A rotary air motor has one swinging vane. This fixed piece divides its chamber so that air can push the vane from either side.

Dimensions are from the shaft axis and the middle of the chamber:
- chamber 28 mm bore, 20 mm long, corners 1.5 mm radius;
- turning hub 10 mm in diameter, flaring to 13 mm over the last 2.5 mm at each end;
- vane 4 mm thick, rubber-covered like the hub, swinging up to 190°. If its outside stops are missing it must land flat, not on an edge;
- two 3 mm steel pins along the chamber, 9.7 mm out and 3.4 mm either side of centre;
- 2.5 mm air notches at one end, 11.4 mm out and 6.4 mm either side, to stay open;
- a rubber frame seal all round, 1.4 mm wide and 2.25 mm deep when free, to be squeezed by a fifth.

Side load at proof pressure is 1.05 × 9 × 20 = 189 N. Temperature 5 to 60 °C. Yearly need: 3,000.

The piece is a short wedge of nearly constant section under modest load, so I injection mould it in PBT-GF30. The mould parts at mid-length, with 0.6° draft each way.

Flanks at 45° to the centre line leave the vane 270° free and, but for the draft, lie parallel to its face where they meet. The draft leaves them 0.1 mm proud at mid-length, a very blunt ridge that the vane's rubber cushions. The wedge is 12 mm across at its widest, then narrows toward the bore, which keeps the air notches open. Gaps of 0.15 mm to the chamber and 0.3 mm to the hub leave the sealing to the rubber.

The seal groove is 2 mm wide, with its floor 1.8 mm from the chamber and hub surfaces: a fifth less than the free seal's depth, with side room for the squeezed rubber. It is moulded 0.25 mm small on floor and walls, then milled all round, so no parting line crosses the seal's seat. The pin holes are cored at 2.5 mm and reamed to 3.02 mm, a sliding fit.

The model, in build123d:

```python
"""Stopper. A wedge at +X whose flanks lie flat on the vane at the ends of its free swing."""

import math
from collections import namedtuple
from build123d import *

drill_point = 140
HoleSize = namedtuple("HoleSize", "d depth drill drilled mouth pitch point", defaults=[0, drill_point])
slip = 0.02  # clearance of a pilot or a pin, on its diameter
bore_d, chamber_len, chamber_corner = 28, 20, 1.5
half_chamber = chamber_len / 2
vane_t = 4
hub_d = 10  # over the rubber
skirt_d = 13
skirt_len = 2.5
free_swing = 270
stopper_gap, stopper_hub_gap, stopper_draft = 0.15, 0.3, 0.6
stopper_half_w, stopper_crest, stopper_heel = 6, 1.2, 3.7
groove_w, groove_depth = 2, 1.8
groove_stock = 0.25  # on floor and walls as moulded: the groove is milled, so that no parting line crosses the seal
stopper_pin_d = 3
stopper_core_d = 2.5  # the pin holes as moulded
stopper_pins = [(-9.7, -3.4), (-9.7, 3.4)]
stopper_pin_socket = HoleSize(stopper_pin_d + slip, 1.8, 2.85, 2.3, 3.6, point=180)


def stopper_land(depth=groove_depth):
    """The section of the stopper inside its seal groove."""
    with BuildSketch() as land:
        with Locations(((hub_d + bore_d) / 4, 0)):
            RectangleRounded((bore_d - hub_d) / 2 - 2 * depth, chamber_len - 2 * depth, chamber_corner)
    return land.sketch


machined = True

cored_w, cored_depth = groove_w - 2 * groove_stock, groove_depth - groove_stock
flank = math.radians(180 - free_swing / 2)
apex = vane_t / 2 / math.sin(flank)
shoulder = apex + stopper_half_w / math.tan(flank)
side = [(shoulder, stopper_half_w), (shoulder + stopper_crest, stopper_half_w), (bore_d / 2, stopper_heel)]
with BuildPart() as stopper:
    with BuildSketch():
        Polygon((apex, 0), *[(x, -y) for x, y in side], *side[::-1], align=None)
        Circle(bore_d / 2 - stopper_gap, mode=Mode.INTERSECT)
        Circle(hub_d / 2 + stopper_hub_gap, mode=Mode.SUBTRACT)
        with Locations((hub_d / 2, 0), (bore_d / 2, 0)):
            Rectangle(2 * cored_depth, cored_w, mode=Mode.SUBTRACT)
        with Locations(*[(-x, y) for x, y in stopper_pins]):
            Circle(stopper_core_d / 2, mode=Mode.SUBTRACT)
    extrude(amount=half_chamber - stopper_gap, taper=stopper_draft)
    chamfer(stopper.edges().group_by(Axis.Z)[-1].group_by(Axis.X)[-1], 0.7 * chamber_corner)
    with BuildSketch(Plane.XZ):
        with Locations((0, half_chamber)):
            Rectangle(2 * bore_d, 3 * groove_depth)
        add(stopper_land(cored_depth), mode=Mode.SUBTRACT)
    extrude(amount=cored_w / 2, both=True, mode=Mode.SUBTRACT)
    with Locations((0, 0, half_chamber - skirt_len)):
        Cone(hub_d / 2 + stopper_hub_gap, skirt_d / 2 + stopper_hub_gap, skirt_len, align=(Align.CENTER, Align.CENTER, Align.MIN), mode=Mode.SUBTRACT)
    mirror(about=Plane.XY)
    if machined:
        with BuildSketch(Plane.XZ):
            Rectangle(2 * bore_d, 2 * chamber_len)
            add(stopper_land(), mode=Mode.SUBTRACT)
        extrude(amount=groove_w / 2, both=True, mode=Mode.SUBTRACT)
        with Locations(*[(-x, y) for x, y in stopper_pins]):
            Hole(stopper_pin_socket.d / 2)

result = stopper.part
```
